Rods and casing pass through a round opening on top of a drilling rig's clamp and rub against its edge. A lining in two equal halves is to raise that edge and take the wear. This is one half.

- It lies on a plate that is split across the rod's axis with a 6 mm gap. The front half of that plate lifts off to free the string, and its half of the lining must go with it.
- Opening: 215 mm.
- Each half plate has two M8 threads, on a 260 mm circle, at 45° to the split.
- The heads of neighbouring bolts come within 163 mm of the axis.
- Mud, blows from rods; replaced on site with a hand key.
- Yearly need: 50 halves.

A wearing part that is changed on site should be cheap and alike on both sides. I cut half rings from 12 mm S355 plate; either fits front or rear when turned round.

The bore is 215, flush with the opening below, and the piece doubles the height of the edge that the rods rub on. The outside is 300 mm across, so it stays 13 mm clear of the nearest bolt heads. That leaves a band 42.5 wide. The two 9 mm screw holes have 18 mm of steel towards the bore and 15.5 towards the outside, so the bore can wear a good way before it reaches a screw.

The straight ends stop 3 mm short of the axis. Together the halves leave the same 6 mm gap as the plates, and the front one lifts off without catching.

The model, in CadQuery:

```python
"""Guide ring, drawn as the front half. The rod's axis is x = y = 0; z is measured from the ground, so the face that lies on the plate is at z = 185."""

import cadquery as cq

CLEAR = {3: 3.4, 4: 4.5, 6: 6.6, 8: 9, 10: 11, 12: 13.5, 16: 17.5, 20: 22}
PLATE = 10
CLAMP_Z = 98
CLAMP_IN = 65
CLAMP_TOP = CLAMP_Z + CLAMP_IN + PLATE
GUIDE_PLATE_T = 12
GUIDE_BORE = 215
RING_SCREW_PCD = 260


def make_guide_ring():
    z = CLAMP_TOP + GUIDE_PLATE_T
    ring = (
        cq.Workplane("XY", origin=(0, 0, z))
        .circle(150)
        .circle(GUIDE_BORE / 2)
        .polarArray(RING_SCREW_PCD / 2, 45, 360, 4)
        .circle(CLEAR[8] / 2)
        .extrude(GUIDE_PLATE_T)
    )
    back = cq.Workplane("XY", origin=(-160, 0, z)).box(
        163, 320, GUIDE_PLATE_T, centered=(False, True, False)
    )
    return ring.cut(back)


result = make_guide_ring()
```
